This gear turns the ball rotor of a table tennis launcher at up to 33 rpm, with 1 N m lasting and 1.6 N m in a jam. It meshes with a PA6 pinion of 28 teeth, module 1.5, 20 degrees, at 84 mm centres; the motor runs at 100 rpm. Heights are from the lower end of the pinion's teeth, which are 8 mm wide. The rotor's 8 mm steel shaft ends at 2.5 mm, with an M4 thread in its end and a flat, 7 mm across, on its last 10.5 mm. A bearing flange faces the gear at 14 mm and needs 0.7 mm of play; a plate lies 5 mm below the datum. The gear must also signal each of the rotor's five fingers, one of which stands square to the direction the flat faces (to the right of it, seen from above), to an optical fork 42 mm from the axis. The fork's gap is 3.1 mm and its tips hang down to 10.3 mm. Yearly need: 2,000.

From 100 to 33 rpm is 3:1, so the gear has 84 teeth, which also gives the 84 mm centres. In a jam the teeth carry 1.6 N m / 63 mm = 25 N, little for module 1.5 in plastic. I mould it in acetal, which runs dry against the PA6 pinion. The teeth are made 0.3 mm thin to allow for shrinkage and centre errors.

A solid disc would sink and warp, so a 2.5 mm web joins a 3 mm rim to the hub, with six ribs on its upper side. The hub ends at 13.3 mm, which leaves the 0.7 mm of play. Its D-shaped bore takes the torque on the shaft's flat, and a 2.5 mm floor under the shaft's end lets an M4 screw draw the gear tight.

Five vanes rise from the web in line with the fingers. They are 1.6 mm thick at the foot and reach 4.7 mm into the fork, so the signal needs no extra piece. But inside the fork they are only 1.2 to 1.4 mm thick, and natural or white acetal lets infrared light through at that thickness, so the fork might miss them. I therefore specify acetal coloured with carbon black, which absorbs infrared; a black dye may let it through.

The part in build123d (millimetres):

```python
"""Feed gear, of acetal coloured with carbon black, so that its vanes stop infrared. The brief's datum, the lower end of the teeth, lies at z = 10."""

import math
from build123d import *

def sin(angle):
    return math.sin(math.radians(angle))


def cos(angle):
    return math.cos(math.radians(angle))


def tan(angle):
    return math.tan(math.radians(angle))


WALL = 2.5
DRAFT = 1
FINE_DRAFT = 0.5
M4_CLEAR = 4.5
FINGERS = 5
FEED_BOSS_LOW = 26
FEED_PLAY = 0.7
MODULE = 1.5
GEAR_TEETH = 84
GEAR_W = 8
GEAR_LOW = 10
BACKLASH = 0.6
VANE_R, VANE_T, VANE_L, VANE_TOP = 42, 1.6, 8, 25  # one on the gear for each finger
SHAFT_D = 8
SHAFT_FLAT = 7
SHAFT_FLAT_L = 10.5
SHAFT_LOW = GEAR_LOW + WALL
UP = (Align.CENTER, Align.CENTER, Align.MIN)
ADD = Mode.ADD
CUT = Mode.SUBTRACT


def outline(points, radius=0, inset=0):
    """A closed outline through the points, moved in by inset, with round corners."""
    if sum(a[0] * b[1] - a[1] * b[0] for a, b in zip(points, [*points[1:], points[0]])) < 0:
        points = points[::-1]
    with BuildSketch() as sketch:
        Polygon(*points, align=None)
        if inset:
            offset(amount=-inset, kind=Kind.INTERSECTION)
        if radius:
            fillet(sketch.vertices(), radius)
    return sketch.sketch


def oblong(x0, x1, y0, y1, radius=0, inset=0):
    return outline([(x0, y0), (x1, y0), (x1, y1), (x0, y1)], radius, inset)


def rise(sketch, root, tip, draft=DRAFT, mode=ADD, at=Location()):
    """Extrudes a plan from the height root to the height tip, narrowing by the draft."""
    face = sketch.face()
    face = face if (face.normal_at().Z > 0) == (tip > root) else -face
    add(at * Pos(0, 0, root) * extrude(face, abs(tip - root), taper=draft, mode=Mode.PRIVATE), mode=mode)


def pins(places, d, root, tip, draft=0, mode=ADD, at=Location()):
    """Round bosses or holes along z, d across at their tip and wider toward the root by the draft."""
    high = abs(tip - root)
    for x, y in places:
        with Locations(at * Pos(x, y, root) * Rot(0 if tip > root else 180, 0, 0)):
            if draft:
                Cone(d / 2 + high * tan(draft), d / 2, high, align=UP, mode=mode)
            else:
                Cylinder(d / 2, high, align=UP, mode=mode)


def holes(places, d, start, end, draft=0, at=Location()):
    pins(places, d, start, end, draft, CUT, at)


def d_shape(d, over_flat):
    with BuildSketch() as sketch:
        Circle(d / 2)
        with Locations((0, over_flat - d / 2)):
            Rectangle(d, d, align=(Align.CENTER, Align.MIN), mode=CUT)
    return sketch.sketch


CENTRE = [(0, 0)]


def gear_outline(teeth, start=0):
    """Involute teeth, 20 degrees, the first at the angle start."""
    pitch = MODULE * teeth / 2
    base, root, tip = pitch * cos(20), pitch - 1.25 * MODULE, pitch + MODULE
    involute = lambda r: math.degrees(math.tan(math.acos(min(base / r, 1))) - math.acos(min(base / r, 1)))
    half = lambda r: 90 / teeth - math.degrees(BACKLASH / 4 / pitch) + involute(pitch) - involute(r)
    spot = lambda r, angle: (r * cos(angle), r * sin(angle))
    edges = []
    for k in range(teeth):
        middle = start + 360 * k / teeth
        rising, falling = [[spot(r, middle + side * half(r)) for r in (root, pitch, tip)[::-side]] for side in (-1, 1)]
        edges += [Edge.make_three_point_arc(*rising), Edge.make_line(rising[-1], falling[0]), Edge.make_three_point_arc(*falling),
                  Edge.make_line(falling[-1], spot(root, middle + 360 / teeth - half(root)))]
    return Face(Wire(edges))


def gear_blank(teeth, start, hub_d, hub_low, hub_top):
    """Teeth, rim, a web in the middle, and a hub."""
    top, web, rim = GEAR_LOW + GEAR_W, GEAR_LOW + GEAR_W / 2, MODULE * (teeth - 2.5) - 6
    rise(gear_outline(teeth, start), GEAR_LOW, top, 0)
    for face, floor, end in ((GEAR_LOW, web - WALL / 2, hub_low), (top, web + WALL / 2, hub_top)):
        holes(CENTRE, rim, face, floor, DRAFT)
        pins(CENTRE, hub_d, floor, end, DRAFT)


top = FEED_BOSS_LOW - 2 - FEED_PLAY
with BuildPart() as gear:
    gear_blank(GEAR_TEETH, 0, 14, GEAR_LOW, top)
    for angle in range(0, 360, 60):
        rise(oblong(5, MODULE * (GEAR_TEETH / 2 - 1.25) - 2, -0.9, 0.9), GEAR_LOW + GEAR_W / 2, GEAR_LOW + GEAR_W - 0.5, at=Rot(0, 0, angle))
    for k in range(FINGERS):
        rise(oblong(VANE_R - VANE_T / 2, VANE_R + VANE_T / 2, -VANE_L / 2, VANE_L / 2), GEAR_LOW + GEAR_W / 2, VANE_TOP, at=Rot(0, 0, 360 * k / FINGERS))
    holes(CENTRE, SHAFT_D + 0.15, top, SHAFT_LOW + SHAFT_FLAT_L - 0.5, FINE_DRAFT)
    rise(d_shape(SHAFT_D + 0.02, SHAFT_FLAT + 0.02), SHAFT_LOW + SHAFT_FLAT_L, SHAFT_LOW, 0, CUT)
    holes(CENTRE, M4_CLEAR, GEAR_LOW, SHAFT_LOW)

result = gear.part
```
